The tag reader in a cart carrier's deck has to sit over the battery, yet the battery must lift out from above. So the reader needs a support of its own that comes away upwards.

Datum: the top of a fixed 3 mm aluminium tray, z = 0; x = 0 is the vehicle's centre line and +y points to the rear. The tray starts at y = 32 and runs rearward; it has M3 threads at x = ±17, y = 74. The reader is 130 x 100 x 26 mm and weighs 380 g, centred at x = 0, y = -28. Its two 3 mm thick feet have M3 holes at y = -85 and y = 29. Its plug goes in from below at x = 40, y = 2, and is 17 mm wide. A cover lies at z = 31.9, and the battery's top at z = -8.4; behind y = -21 the battery steps down to z = -62, which leaves room for the plug and its lead.

The space is dry. 150 a year.

A flat strip is enough: 3.04 mm aluminium, 54 x 178 mm, laser-cut, tapped and tumbled. It lies on the tray at its rear end and reaches 126 mm out over the battery.

The reader's weight acts 60 mm in front of the tray's edge. That is 0.22 N m, under 3 MPa in the strip, with a sag of a few hundredths of a millimetre. A fold for stiffness would only cost height: strip and reader together take 29 of the 31.9 mm.

At 54 mm wide the strip ends at x = 27, and the plug's near side is at about 32, so the plug stays free. The reader's feet screw into M3 threads in the strip. Two 3.6 mm holes take the screws into the tray. All four screws are driven from above, and two of them free strip and reader together.

The part in FreeCAD (millimetres):

```python
"""Reader carrier. It holds the tag reader out over the battery, and comes off from above."""

import FreeCAD as App
import Part
from FreeCAD import Vector

SHEET = 3.04
READER = (130, 100, 26)
READER_Y = -28
CARRIER_W, CARRIER_ENDS, CARRIER_SCREWS = 54, (-94, 84), [(-17, 74), (17, 74)]


def shifted(points, by):
    return [(x + by[0], y + by[1]) for x, y in points]


def ears(size, at=(0, 0)):
    """The two fixing holes of a cased unit."""
    return shifted([(0, -size[1] / 2 - 7), (0, size[1] / 2 + 7)], at)


def holes(points, d, depth):
    """Holes that start on the XY plane; a positive depth goes against its normal."""
    return [Part.makeCylinder(d / 2, abs(depth), Vector(x, y, 0), Vector(0, 0, -depth))
            for x, y in points]


carrier = Part.makeBox(CARRIER_W, CARRIER_ENDS[1] - CARRIER_ENDS[0], SHEET,
                       Vector(-CARRIER_W / 2, CARRIER_ENDS[0], 0))
corners = [e for e in carrier.Edges if e.BoundBox.ZLength > SHEET / 2]
carrier = carrier.makeFillet(6, corners)
carrier = carrier.cut(holes(CARRIER_SCREWS, 3.6, -SHEET))
carrier = carrier.cut(holes(ears(READER, (0, READER_Y)), 3, -SHEET))

result = carrier
Part.show(result)
```
